- Ties the front ends of two air muscles to a finger mechanism.
- The mechanism is a pair of 3 mm plates, 7.1 mm apart, with one M3 cross screw for this part. Datum: that screw, x forward. The plates' top edges are straight and lie at y 4.5.
- Each muscle ends in an M3 stud pointing forward, at y 12, the two 11.5 mm apart. Behind each stud is a hexagon, 8 mm across flats and 2.5 mm long, which must not turn while its nut is tightened from the front. A round boss on the hexagon's front, 6 mm across and 0.5 mm long, bears on this part and keeps the hexagon that far off it.
- Pull: 210 N rearward for the pair, when the mechanism jams.
- Between the plates, a link's hub of 5 mm radius turns about (15, −2).
- Behind, the muscles' guide begins at x −13. The next finger's yoke is 24 mm to the side.
- Yearly need: 20.

The muscles pull 12 mm above the only screw, so they try to tip the yoke backward with 210 × 12 = 2,520 N mm. A long heel answers this: the foot lies on both plates' edges back to x −11, where it presses with about 230 N. Under it a spine 3 mm deep fits between the plates and stiffens it. The spine stops at x 10, clear of the link's hub.

The head is a 2.5 mm wall, 17.5 mm wide, with both stud holes. It bends over the seat: 210 × 4.1 / (17.5 × 2.5² / 6) = 47 MPa, far below what 6061-T6 bears.

The seat lies 0.1 mm under the hexagons' flats, so they can't turn. Small 0.5 mm fillets stand at the roots of head and foot.

All faces can be reached from outside, so it is milled from a block, drilled in a jig and anodised black.

The model, in CadQuery:

```python
"""Muscle yoke. Its spine and lug lie between the plates and its foot on their top edges."""

import cadquery as cq

M3_HOLE = 3.2
THRUST_T = 0.5
END_PLAY = 0.1
CLEAR_T = 3
BLACK_T = 6
GAP = BLACK_T + 2 * THRUST_T + END_PLAY
STACK = GAP + 2 * CLEAR_T
PLATE_TOP = 33.5
YOKE_PIN = (6, 29)
MUSCLE_PITCH = 11.5
COLLAR_AF = 8
YOKE_W, YOKE_AXIS, YOKE_TOP, YOKE_R, YOKE_WAIST_R = 17.5, 12, 15, 3, 7
YOKE_X, YOKE_SEAT_X, YOKE_HEAD_X, YOKE_FOOT_T, YOKE_FILLET = (-11, 12.5), 7.2, 10, 1.8, 0.5
YOKE_SPINE, YOKE_LUG_X, YOKE_LUG, YOKE_LUG_R = 3, (-3.5, 3.5), 3.2, 1.5
YOKE_SHOULDER = PLATE_TOP - YOKE_PIN[1]
YOKE_SEAT = YOKE_AXIS - COLLAR_AF / 2 - 0.1  # 0.1 under the flats of the muscles' hexagons, which so can't turn


def yoke_plan():
    """As wide as the pair of plates at its heel, and as the bosses of both studs at its head."""
    half = [(YOKE_X[0], STACK / 2), (YOKE_LUG_X[1], STACK / 2), (YOKE_SEAT_X, YOKE_W / 2), (YOKE_X[1], YOKE_W / 2)]
    return (
        cq.Workplane("XZ")
        .polyline([(x, -y) for x, y in half] + half[::-1])
        .close()
        .extrude(-YOKE_TOP)
        .edges(cq.selectors.NearestToPointSelector((YOKE_LUG_X[1], YOKE_TOP / 2, -STACK / 2)))
        .fillet(YOKE_WAIST_R)
        .edges(cq.selectors.NearestToPointSelector((YOKE_LUG_X[1], YOKE_TOP / 2, STACK / 2)))
        .fillet(YOKE_WAIST_R)
    )


(rear, front), foot, spine = YOKE_X, YOKE_SHOULDER + YOKE_FOOT_T, YOKE_SHOULDER - YOKE_SPINE

yoke = (
    cq.Workplane("XY", origin=(0, 0, -YOKE_W / 2))
    .polyline([(rear, YOKE_SHOULDER), (front, YOKE_SHOULDER), (front, YOKE_TOP), (YOKE_HEAD_X, YOKE_TOP),
               (YOKE_HEAD_X, YOKE_SEAT), (YOKE_SEAT_X, YOKE_SEAT), (YOKE_SEAT_X, foot), (rear, foot)])
    .close()
    .extrude(YOKE_W)
    .edges(cq.selectors.NearestToPointSelector((YOKE_HEAD_X, YOKE_SEAT, 0)))
    .fillet(YOKE_FILLET)
    .edges(cq.selectors.NearestToPointSelector((YOKE_SEAT_X, foot, 0)))
    .fillet(YOKE_FILLET)
    .edges("|X and >Y")
    .fillet(YOKE_R)
    .intersect(yoke_plan())
)

lug = (
    cq.Workplane("XY", origin=(0, 0, -GAP / 2))
    .polyline([(rear, YOKE_SHOULDER), (rear, spine), (YOKE_LUG_X[0], spine), (YOKE_LUG_X[0], -YOKE_LUG),
               (YOKE_LUG_X[1], -YOKE_LUG), (YOKE_LUG_X[1], spine), (YOKE_HEAD_X, spine), (YOKE_HEAD_X, YOKE_SHOULDER)])
    .close()
    .extrude(GAP)
    .edges(cq.selectors.NearestToPointSelector((YOKE_LUG_X[0], spine, 0)))
    .fillet(YOKE_LUG_R)
    .edges(cq.selectors.NearestToPointSelector((YOKE_LUG_X[1], spine, 0)))
    .fillet(YOKE_LUG_R)
)

pin_hole = cq.Workplane("XY", origin=(0, 0, -GAP / 2)).circle(M3_HOLE / 2).extrude(GAP)
muscle_holes = (
    cq.Workplane("YZ")
    .pushPoints([(YOKE_AXIS, -MUSCLE_PITCH / 2), (YOKE_AXIS, MUSCLE_PITCH / 2)])
    .circle(M3_HOLE / 2)
    .extrude(front)
)

result = yoke.union(lug).cut(pin_hole).cut(muscle_holes)
```
